The front cover of a small solenoid dosing pump holds all its controls. 150 are needed a year.

Datum: the plunger's axis at the front face; x right, y into the pump, z up.
- Housing rim at y = 14, outside 74 mm wide, from z = -76 to 38.
- The pump stands on a shelf at z = -76, which reaches under the cover from y = 4 back.
- M4 screws come from behind at (±28, 29) and (±28, -25).
- Stroke spindle on the axis: M8 × 1.25 over the first 17 mm, an O-ring on a 9.4 mm land at y = 23, a collar that needs a stop at y = 26. It takes up to 60 N, three times a second.
- Potentiometer, 7 mm, at (-6, -31), with a locating peg 7.8 mm to its left.
- Sockets, 8 mm, at x = 5, 17, 29 and a 12 mm cable gland at x = -17, all at z = -59.
- Lamps, 3 mm, at x = 22, z = -17, -26, -35.
- Reagent splashes.

So many bosses and openings on one curved shell suit a moulding, here in polypropylene with 30% glass fibre, with the threads tapped afterwards. It is 78 mm wide and 14 mm deep with 4 mm walls, 3.5 mm at the bottom, drafted by 1°, and stands 2 mm over the housing's sides. Its lower edge clears the shelf by 0.5 mm.

The spindle gets a boss that reaches back to y = 26, where its collar stops. The M8 thread is 19 mm long. Over 16 mm of engagement, 60 N gives 60 / (π × 8 × 16 × 0.5) = 0.3 MPa, little for plastic. Behind the thread, a bore of about 9.7 mm takes the O-ring, whose friction holds the setting.

Four 8 mm bosses end at y = 16 and are tapped M4, 9.5 mm deep, so no screw shows in front.

The openings have 0.2 mm of play, the peg's its own 2.6 mm hole. A groove 1.2 mm wide and 0.8 mm deep frames the control field.

Reagent splashes settle the plastic and the joint. ABS bears dilute acids and alkalis, but acetone, toluene and dichloromethane soften and crack it; polypropylene at worst swells a little under a splash of them. The tool is cut for this plastic's shrinkage.

The rim meets the housing in a flat joint, 2 mm wide at the sides, through which liquid could creep in to the electronics, so it gets a bead of silicone sealant at assembly. The silicone is a neutral-curing one, which gives off no acid to corrode the electronics. Solvents swell it, but it shrinks back as a splash dries.

Neither silicone nor glue holds on bare polypropylene. The rim, the front under the dials and the inner face round the lamps are therefore flame-treated, while the cover is still empty, and glued and sealed the same day.

The model, in OpenSCAD:

```openscad
// Pump front, moulded in polypropylene with 30% glass fibre; its flame-treated rim is sealed to the housing with silicone.

$fn = 96;

DRAFT = 1;
SEAM = 0.5;
PUMP_HALF = 39;
PUMP_TOP = 40;
PUMP_BOTTOM = -76;
PUMP_FRONT_L = 14;
PUMP_SOLE = 4;
SPINDLE_THREAD_L = 16;
SPINDLE_BOSS_Y = 26;
SPINDLE_BORE = 9.7;
// places are [x, z]
PUMP_POSTS = [for (x = [-28, 28], z = [29, -25]) [x, z]];
RATE_KNOB = [-6, -31];
PUMP_GLAND = [-17, -59];
PUMP_SOCKETS = [for (x = [5, 17, 29]) [x, -59]];
PUMP_LEDS = [for (z = [-17, -26, -35]) [22, z]];
PUMP_BOSS_Y = 16;
// the control field; its seam, wide and deep
FIELD = [70, 84];
FIELD_Z = -6.5;
FIELD_SEAM = [1.2, 0.8];
RATE_PEG = [-7.8, 0];

CORNER = 7;
EDGE = 2.5;
eps = 0.01;

function slope(length, degrees = DRAFT) = length * tan(degrees);

// A rounded block, hulled from one round corner post that stands along +Y.
module rectangle(u0, u1, v0, v1, radius) {
    hull()
        for (u = [u0 + radius, u1 - radius], v = [v0 + radius, v1 - radius])
            translate([u, 0, v]) rotate([-90, 0, 0]) children();
}

// From its tip back to its root, where it is wider; "through" opens the tip too.
module drafted_boss(places, d, tip, root, through = 0) {
    way = sign(root - tip);
    depth = abs(root - tip) + eps;
    for (p = places)
        translate([p[0], tip - way * through, p[1]])
            rotate([-90 * way, 0, 0])
                cylinder(h = depth + through, r1 = d / 2 - slope(through), r2 = d / 2 + slope(depth));
}

module hole(places, d, y0, y1) {
    for (p = places)
        translate([p[0], y0, p[1]]) rotate([-90, 0, 0]) cylinder(h = y1 - y0, d = d);
}

// The drafted block with its front edge rounded.
module body() {
    front_r = CORNER - slope(PUMP_FRONT_L);
    centre_r = front_r - EDGE * tan((90 - DRAFT) / 2);
    steps = 24;
    rectangle(-PUMP_HALF, PUMP_HALF, PUMP_BOTTOM + SEAM, PUMP_TOP, CORNER)
        rotate_extrude()
            polygon(concat(
                [[0, 0]],
                [for (i = [0 : steps])
                    let (a = -90 + i * (90 - DRAFT) / steps)
                    [centre_r + EDGE * cos(a), i == 0 ? 0 : EDGE + EDGE * sin(a)]],
                [[CORNER, PUMP_FRONT_L], [0, PUMP_FRONT_L]]
            ));
}

module cavity() {
    depth = PUMP_FRONT_L - face;
    rectangle(face - PUMP_HALF, PUMP_HALF - face, PUMP_BOTTOM + face, PUMP_TOP - face, 3)
        translate([0, 0, face])
            cylinder(h = depth + eps, r1 = 3 - slope(depth), r2 = 3 + slope(eps));
}

module field(inset, y0, y1) {
    u = FIELD[0] / 2 - inset;
    v = FIELD[1] / 2 - inset;
    rectangle(-u, u, FIELD_Z - v, FIELD_Z + v, 3 - inset)
        translate([0, 0, y0]) cylinder(h = y1 - y0, r = 3 - inset);
}

// round the control field, over the sockets
module seam() {
    difference() {
        field(0, -eps, FIELD_SEAM[1]);
        field(FIELD_SEAM[0], -1, FIELD_SEAM[1] + 1);
    }
}

face = PUMP_SOLE;
guide = [[0, 0]];
seat = SPINDLE_BOSS_Y - SPINDLE_THREAD_L - 3;

difference() {
    union() {
        difference() {
            body();
            cavity();
        }
        drafted_boss(guide, 13.5, SPINDLE_BOSS_Y, face);
        drafted_boss(PUMP_POSTS, 8, PUMP_BOSS_Y, face);
    }
    seam();

    hole(guide, 8, -eps, SPINDLE_BOSS_Y + eps);
    drafted_boss(guide, SPINDLE_BORE - 0.1, SPINDLE_BOSS_Y - seat, SPINDLE_BOSS_Y);

    hole(PUMP_POSTS, 3.3, face, PUMP_BOSS_Y + eps);
    hole(PUMP_POSTS, 4, PUMP_BOSS_Y - 9.5, PUMP_BOSS_Y + eps);

    drafted_boss([RATE_KNOB], 7.2, face, 0, eps);
    drafted_boss([RATE_KNOB + RATE_PEG], 2.6, face, 0, eps);
    drafted_boss(PUMP_SOCKETS, 8.2, face, 0, eps);
    drafted_boss([PUMP_GLAND], 12.2, face, 0, eps);
    hole(PUMP_LEDS, 3.2, -eps, face + eps);
}
```
